- Needed: 4,000 tyres a year for the drive wheels of an indoor serving robot.
- Datum: the wheel's axis and middle plane.
- The tyre sits on a steel rim 140 mm across and 38 mm wide. Covers bolted to both sides of the rim have flanges 144 mm across and 4 mm thick.
- The axle runs 82.5 mm above the floor.
- Room: 30 mm each side of the middle plane, and 89 mm from the axis fore and aft.
- Load: 155 N standing, 12 N m peak torque either way. The robot often turns on the spot.
- Hard floors, sometimes wet or greasy. The tyre must run quietly and not need air.

No air and a fixed axle height lead to a solid rubber tyre, 165 mm across and about 12.5 mm thick. It is compression moulded and parted round the middle of the tread.

The bore is moulded at 139 mm, so that every tyre is stretched onto the rim over wet adhesive. A bore of 140.1 mm would leave 0.05 mm all round for adhesive, but moulding can't hold that: a rubber bore of this size varies by some 0.7 mm either way, so the gap could open to 0.4 mm and leave the tyre loose and off centre. At 139 mm, even the widest bore, 139.7 mm, is 0.3 mm smaller than the rim. The stretch adds about 0.9 mm to the outside, which is therefore moulded at 164.1 mm to end at 165 mm. The model below is the tyre as moulded. Peak torque puts 12/0.07 = 171 N on roughly 16,600 mm² of bond, about 0.01 MPa. At the bore the tyre is 37.8 mm wide, so it fits between the cover flanges, which also keep it from creeping sideways.

Outside the flanges, with 0.5 mm of radial clearance, it widens to 44 mm. Its inside is moulded at 144 mm there, and the stretch adds the 1 mm that makes this clearance. The tread is flat over the middle 22 mm and then falls 0.5 mm to rounded shoulders. That keeps the contact narrow, so it scrubs less when the robot turns on the spot.

CAD program (OpenSCAD, mm):

```openscad
// Tyre, as moulded, before it is stretched onto its rim.

$fn = 360;

WHEEL_D = 165;
TYRE_W = 44;
RIM_D = 140;
RIM_W = 38;
HUB_D = 144;
// what fitting adds to the diameters of bore and tread
BORE_STRETCH = 1;
TREAD_STRETCH = 0.9;

ARC_STEPS = 16;

function unit(v) = v / norm(v);

// Points of an arc that rounds the outer corner b on the clockwise path a, b, c.
function rounded(a, b, c, radius) =
    let (
        u = unit(a - b),
        v = unit(c - b),
        corner = acos(u * v),
        inward = unit(u + v),
        centre = b + inward * radius / sin(corner / 2),
        middle = atan2(-inward[1], -inward[0]),
        sweep = 180 - corner
    )
    [for (i = [0 : ARC_STEPS])
        let (angle = middle + sweep * (0.5 - i / ARC_STEPS))
        centre + radius * [cos(angle), sin(angle)]];

bore = (RIM_D - BORE_STRETCH) / 2;
shoulder_r = HUB_D / 2 + 0.5 - BORE_STRETCH / 2;
r = (WHEEL_D - TREAD_STRETCH) / 2;

shoulder = [shoulder_r, RIM_W / 2 - 0.1];
side_in = [shoulder_r + 2, TYRE_W / 2];
side_out = [r - 1, TYRE_W / 2];
tread = [r, TYRE_W / 4];

half = concat(
    [[bore, RIM_W / 2 - 0.1], shoulder],
    rounded(shoulder, side_in, side_out, 1),
    rounded(side_in, side_out, tread, 6),
    [tread]
);

module tyre() {
    rotate_extrude()
        polygon(concat(
            half,
            [for (i = [len(half) - 1 : -1 : 0]) [half[i][0], -half[i][1]]]
        ));
}

tyre();
```
